This solar panel folds by hand over a toy rover's left half and must stay at any angle; 60,000 are made a year. Measured from the hinge axis at mid-length, its posts stand 83.7 mm apart with 3.0 mm eyes centred 0.1 mm below the axis, the front one entered by a groove from above; two 4 mm long brake pads lie 33 mm fore and aft, 1.6 mm below the axis, a ledge carries the open panel 1.9 mm below it, and folded, the panel must end before the rover's centreline, 39.6 mm away, and stay within 8 mm of the axis below. It carries a second panel, 3.2 mm thick and 78.5 mm long, which turns 180° about a cross axis 38 mm to the rear and 3.6 mm up, centred 19.6 mm outward, with 2.8 mm pins (31.2 mm over their tips, shoulders 28.5 mm apart) and a notch 5 mm wide in its free end.

The centreline sets the width: 39 mm from the axis leaves 0.6 mm when folded. I mould the panel in ABS, 3.6 mm thick at its rim, with both faces sunk 0.7 mm for labels. Solid 2.8 mm pins turn in the posts' eyes.

The pads reach 0.2 mm into the panel's underside and bow it, which makes the friction. The hinge edge is an oval, 1.62 mm deep against 1.8 mm high, so the brake eases when the panel stands upright and its weight has no lever.

Two lugs, 28.8 mm apart, take the second panel's pins. Only the outer lug has a snap groove. It opens to the rear, so the stops press the pins against the closed side. A ridge between the lugs brakes that panel, and a front tooth 4.4 mm wide centres it in its notch. The lugs rise 6.4 mm, inside the 8 mm allowed. Both long edges are drawn in at the waist.

CAD program (CadQuery, mm):

```python
"""Left wing."""

import math
import cadquery as cq

DRAFT = 0.7
SLIP = 0.2  # close fit, on diameter
BOW = 0.2  # how far a brake pad bows a panel
GAP = 0.15  # end play at each side of a hinge
PANEL_SNAP = 0.6  # how far a solar panel's hinge pin lies behind the land of its lead-in groove
SIDES = (1, -1)
POST_IN = 41.7
WING_HALF, WING_WIDTH, WING_THICK, WING_PIN_LENGTH = POST_IN - GAP, 39, 3.6, 1.4
EYE_D = 3  # in posts and lugs alike; each pin lies against the side of its eye to which the brake pushes it
WING_EDGE = 0.9  # the edge is an oval so many times as deep as high: the brake eases where the wing stands upright
PAD_LENGTH = 4
REST_LENGTH = 4
WAIST_LONG, WAIST_SHORT, WAIST_DEPTH = 15.5, 11.5, 3.7
LEAF_HINGE = (38, 19.6, 3.6)  # on the wing
LEAF_THICK = 3.2
LEAF_PIN_LENGTH = 1.2
LUG_IN, LUG_THICK, LUG_TOP = 14.4, 3, 6.4
LEAF_EYE = (LEAF_HINGE[0], LEAF_HINGE[2] - SLIP / 2)

top, nose = WING_THICK / 2, WING_EDGE * WING_THICK / 2
x, middle, z = LEAF_HINGE


def waisted(inset):
    """The panel's outline, drawn in at the waist, and all round by inset."""
    end, half = WING_HALF - inset, (WING_WIDTH + nose) / 2 - inset
    shift = inset * math.tan(math.atan2(WAIST_DEPTH, WAIST_LONG - WAIST_SHORT) / 2)
    long, short = WAIST_LONG + shift, WAIST_SHORT + shift
    upper = [(-end, half), (-long, half), (-short, half - WAIST_DEPTH),
        (short, half - WAIST_DEPTH), (long, half), (end, half)]
    centre = (WING_WIDTH - nose) / 2
    return [(u, centre + v) for u, v in upper] + [(u, centre - v) for u, v in reversed(upper)]


def pillow(levels):
    """A loft through one outline, drawn in by each (level, inset)."""
    wires = [cq.Wire.makePolygon([cq.Vector(u, v, level) for u, v in waisted(inset)], close=True)
        for level, inset in levels]
    return cq.Workplane(obj=cq.Solid.makeLoft(wires, True))


def groove(start, length=4):
    """The outline of the lead-in groove, from the middle of the eye."""
    near, far = (EYE_D / 2 - 0.02 + 0.06 * u for u in (start, length))
    return [(start, near), (length, far), (length, -far), (start, -near)]


# A plate about z = 0 with oval edges
rim = [math.radians(a) for a in range(-90, 91, 15)]
wing = pillow([(top * math.sin(a), nose * (1 - math.cos(a))) for a in rim])

# The sunk fields that take printed labels
for end in SIDES:
    wing = wing.cut(pillow([(end * (top + 0.1), 3.4), (end * (top - 0.7), 3.4 + 0.7)]))

for end in SIDES:
    wing = wing.union(
        cq.Workplane("YZ", origin=(end * (WING_HALF - 3), 0, 0))
        .circle(nose - 0.05)
        .extrude(end * (POST_IN - WING_HALF + 3))
    )

    # Lugs for the leaf; their eyes go through
    face = middle + end * LUG_IN
    centre = face + end * LUG_THICK / 2
    reach = LUG_TOP + 1
    lean = reach * math.tan(math.radians(DRAFT))
    drafted = (
        cq.Workplane("YZ", origin=(x, centre, 0))
        .polyline([(-LUG_THICK / 2, 0), (LUG_THICK / 2, 0), (LUG_THICK / 2 - lean, reach), (-LUG_THICK / 2 + lean, reach)])
        .close()
        .extrude(5, both=True)
    )
    lug = (
        cq.Workplane("XZ", origin=(x, centre, 0))
        .polyline([(-3.2, 0.5), (3.1, 0.5), (3, LUG_TOP), (-3, LUG_TOP)])
        .close()
        .extrude(LUG_THICK, both=True)
        .edges("|Y")
        .edges(">Z")
        .fillet(1.2)
        .intersect(drafted)
    )
    eye = (
        cq.Workplane("XZ", origin=(LEAF_EYE[0], face - end * 0.1, LEAF_EYE[1]))
        .circle(EYE_D / 2)
        .extrude(-end * (LUG_THICK + 1.1))
    )
    wing = wing.union(lug).cut(eye)

    # The leaf's stops
    wing = wing.union(
        cq.Workplane("XY", origin=(WING_HALF - 0.925, face - end * (1.5 + REST_LENGTH / 2), 0))
        .rect(1.75, REST_LENGTH)
        .extrude(z - LEAF_THICK / 2, taper=DRAFT)
    )

# Only the leaf's outer pin snaps. Its groove opens to the rear, so that the stop pries it against the closed side of its eye
face = middle + LUG_IN
land = face + LEAF_PIN_LENGTH - PANEL_SNAP
crest = EYE_D / 2 + 0.3
wing = wing.cut(
    cq.Workplane("XZ", origin=(LEAF_EYE[0], face - 0.2, LEAF_EYE[1]))
    .polyline(groove(0))
    .close()
    .extrude(-(land - face + 0.2))
)
wing = wing.cut(
    cq.Workplane("XZ", origin=(LEAF_EYE[0], land, LEAF_EYE[1]))
    .polyline(groove(crest))
    .close()
    .workplane(offset=-PANEL_SNAP)
    .polyline(groove(crest + 1.8 * PANEL_SNAP))
    .close()
    .loft(ruled=True)
)

# The leaf's brake: a low round-topped pad
foot, crown = top - 0.9, z - LEAF_THICK / 2 + BOW
wing = wing.union(
    cq.Workplane("XZ", origin=(x, middle, 0))
    .polyline([(-0.9, foot), (0.9, foot), (0.9, crown - 0.3), (0, crown + 0.06), (-0.9, crown - 0.3)])
    .close()
    .extrude(PAD_LENGTH / 2, both=True)
    .edges("|Y")
    .edges(">Z")
    .fillet(0.8)
)

# Two solid hinge pins, each with a lead-in chamfer
pin = (
    cq.Workplane("YZ", origin=(WING_HALF - 1, 0, 0))
    .circle((EYE_D - SLIP) / 2)
    .extrude(POST_IN + WING_PIN_LENGTH - (WING_HALF - 1))
    .faces(">X")
    .chamfer(0.1)
)
wing = wing.union(pin).union(pin.mirror("YZ"))

# The tooth that centres the shut leaf
wing = wing.union(
    cq.Workplane("XY", origin=(-WING_HALF + 2, middle, 0.5))
    .rect(2, 4.4)
    .extrude(4.6 - 0.5, taper=3)
)

result = wing.mirror("XZ")
```
